A toothed wheel has to drive a rubber track with steel cores. All radii are from its axis.

The track has 72 mm pitch, 13 pitches to a turn, and its cores seat at 137 mm. Between the cores are open windows, 22 mm wide across the track. Lengthwise they measure 36.7 mm at 137 mm radius and taper evenly to 9.7 mm at 157 mm, the track's outer skin.

The wheel sits on a drum of 156 mm diameter, against a flange of 204 mm. The flange has twelve 11 mm holes on a 180 mm circle, at −20°, 0°, 20° and 60°, repeated every 120°. Peak torque is 564 N m, at up to 100 rpm, with sand and mud between teeth and cores. Two per vehicle, 200 a year.

Wear in grit decides the material here, since the load is small. The peak pull is 564 / 0.149 = 3.8 kN. If one tooth took all of it 12 mm above its 31 mm wide root, it would see about 15 MPa. I cut the wheel by laser from 20 mm C45, which can be induction-hardened to 50 HRC at the teeth.

The 20 mm thickness leaves 1 mm each side in the windows. The cores rest on the 137 mm root circle, and the teeth stand free with 3 mm of lengthwise play at each flank. They can swing in and out without rubbing, and push dirt out through the open windows. Their tips end at 155 mm, inside the track's skin.

The bore is ground to 156.1 mm after hardening, so that the wheel centres on the drum. Twelve 11 mm holes match the flange. Nine 25 mm holes further out save about 0.7 kg.

CAD program (CadQuery, mm):

```python
"""Sprocket. The track's cores seat on its root circle, and its teeth stand free in the windows between them."""

from math import cos, hypot, radians, sin, tan
import cadquery as cq

SLIP = 0.05  # play of a pilot
CLEAR = {3: 3.4, 4: 4.5, 5: 5.5, 6: 6.6, 8: 9, 10: 11, 16: 17}
TEETH = 13
RUN_R = 137
WHEEL_T = 20
TOOTH_R, TOOTH_NOSE, TOOTH_FLANK, ROOT_FILLET = 155, 6, 34, 2
TOOTH_PHASE = 18  # of the first tooth, above level
SPROCKET_HOLES, SPROCKET_HOLE_D, SPROCKET_HOLE_R = 9, 25, 112
BOLT_R = 90
BOLT_ANGLES = [group + step for group in (0, 120, 240) for step in (-20, 0, 20, 60)]
DRUM_D = 156


def polar(r, angle):
    return r * cos(radians(angle)), r * sin(radians(angle))


def circle_of(r, angles):
    return [polar(r, a) for a in angles]


slope = radians(TOOTH_FLANK)
nose = (TOOTH_R - TOOTH_NOSE * (1 - sin(slope)), TOOTH_NOSE * cos(slope))
base = (RUN_R - 5, nose[1] + (nose[0] - RUN_R + 5) * tan(slope))
tooth = (
    cq.Workplane("XY")
    .moveTo(*nose)
    .lineTo(*base)
    .lineTo(base[0], -base[1])
    .lineTo(nose[0], -nose[1])
    .threePointArc((TOOTH_R, 0), nose)
    .close()
    .extrude(WHEEL_T / 2, both=True)
)

sprocket = cq.Workplane("XY").circle(RUN_R).extrude(WHEEL_T / 2, both=True)
for i in range(TEETH):
    sprocket = sprocket.union(tooth.rotate((0, 0, 0), (0, 0, 1), i * 360 / TEETH))
sprocket = (
    sprocket.edges("|Z")
    .filter(lambda e: hypot(e.Center().x, e.Center().y) < RUN_R + 1)
    .fillet(ROOT_FILLET)
    .rotate((0, 0, 0), (0, 0, 1), TOOTH_PHASE)
)

sprocket = (
    sprocket.faces(">Z")
    .workplane(origin=(0, 0, 0))
    .pushPoints([(0, 0)])
    .hole(DRUM_D + 2 * SLIP)
    .pushPoints(circle_of(BOLT_R, BOLT_ANGLES))
    .hole(CLEAR[10])
    .pushPoints(circle_of(SPROCKET_HOLE_R, [180 + i * 360 / SPROCKET_HOLES for i in range(SPROCKET_HOLES)]))
    .hole(SPROCKET_HOLE_D)
)

result = sprocket
```
